- Drives one wheel axle of a pipe crawler, in a row of equal gears inside a sealed channel.
- Datum: the 16 mm shoulder on the axle. The axle is 12 mm, with a 4 × 4 × 10 round-ended key that starts 0.5 mm from the shoulder and stands 1.5 mm proud.
- A bearing's face lies 11.5 mm inboard of the datum. Its inner ring reaches 14.9 mm diameter; its outer ring starts at 15.3 and stands still. The gear spaces the inner ring from the shoulder.
- It meshes 1:1 with 24-tooth gears of module 1.25, 20 degrees, 30 mm away, whose teeth lie 0 to 10 mm inboard of the datum.
- The channel's floor is 16.8 mm below the axis.
- Torque is 6 N m at most, at 100 rpm, both ways.
- 900 a year.

The ratio and centre distance settle 24 teeth of module 1.25. Their tips, at 16.25 mm radius, clear the channel's floor by 0.55 mm.

At 6 N m the teeth carry 6 N m / 15 mm = 400 N. Over the full 10 mm width that gives about 400 / (10 × 1.25 × 0.34) = 94 MPa at the root. The key presses harder: 1000 N on 6 × 1.5 mm of straight flank is 111 MPa. Both are moderate for 42CrMo4. The blank is turned and the teeth are hobbed.

A nose 1.5 mm long bridges the gap to the bearing. Its 14.6 mm diameter touches the inner ring only. The keyway runs right through and breaks out of the nose, which does no harm, as the nose is only a spacer. The bore is 12.04 mm, so the gear slides on by hand.

The model, in CadQuery:

```python
"""Axle gear. z runs outboard from the inboard end of the teeth; the face at z = 10 bears on the axle's shoulder, the brief's datum."""

from math import acos, cos, pi, radians, sin, tan
import cadquery as cq

LEAD_IN = 0.5
PLAY = 0.04  # slip fit, added to the bore
KEY_W = 4
KEY_TOP = 1.8
AXLE_D = 12
WHEEL_MODULE, WHEEL_TEETH, WHEEL_GEAR_W, WHEEL_GEAR_AT = 1.25, 24, 10, 9.5
TROUGH_W = 13
TROUGH_Y = 14.5


def involute(module, teeth, radius):
    """Half the angle of a tooth at that radius, less backlash."""
    pitch, angle = module * teeth / 2, radians(20)
    roll = acos(min(pitch * cos(angle) / radius, 1))
    return (pi * module / 2 - backlash(module)) / (2 * pitch) + tan(angle) - angle - tan(roll) + roll


def backlash(module):
    return round(0.08 * module, 2)


def toothed(blank, module, teeth, start, width):
    """Cuts involute teeth in a blank; one tooth stands on +x."""
    pitch = module * teeth / 2
    root, tip = pitch - 1.25 * module, pitch + 1.1 * module
    base = max(pitch * cos(radians(20)), root + 0.1 * module)
    gap = lambda r: pi / teeth - involute(module, teeth, r)
    flank = [(r * cos(gap(r)), r * sin(gap(r))) for r in (root, base, pitch, tip)]
    other = [(u, -v) for u, v in flank]
    space = (
        cq.Workplane("XY", origin=(0, 0, start))
        .moveTo(*other[0])
        .lineTo(*other[1])
        .threePointArc(other[2], other[3])
        .lineTo(tip + module, 0)
        .lineTo(*flank[3])
        .threePointArc(flank[2], flank[1])
        .lineTo(*flank[0])
        .close()
        .extrude(width)
        .val()
    )
    spaces = (
        cq.Workplane("XY")
        .polarArray(0, 180 / teeth, 360, teeth)
        .eachpoint(lambda place: space.moved(place))
    )
    return blank.cut(spaces)


nose = TROUGH_Y - TROUGH_W / 2 - WHEEL_GEAR_AT

blank = (
    cq.Workplane("XY")
    .circle(WHEEL_MODULE * (WHEEL_TEETH + 2) / 2)
    .extrude(WHEEL_GEAR_W)
    .edges("%CIRCLE")
    .chamfer(LEAD_IN)
    .faces("<Z")
    .workplane()
    .circle(14.6 / 2)
    .extrude(-nose)
    .faces(">Z")
    .workplane()
    .hole(AXLE_D + PLAY)
    .faces(">Z")
    .edges(cq.selectors.RadiusNthSelector(0))
    .chamfer(LEAD_IN)
)

keyway = cq.Workplane("XY", origin=(0, 0, nose)).box(
    AXLE_D / 2 + KEY_TOP, KEY_W, WHEEL_GEAR_W - nose, centered=(False, True, False)
)

result = toothed(blank, WHEEL_MODULE, WHEEL_TEETH, 0, WHEEL_GEAR_W).cut(keyway)
```
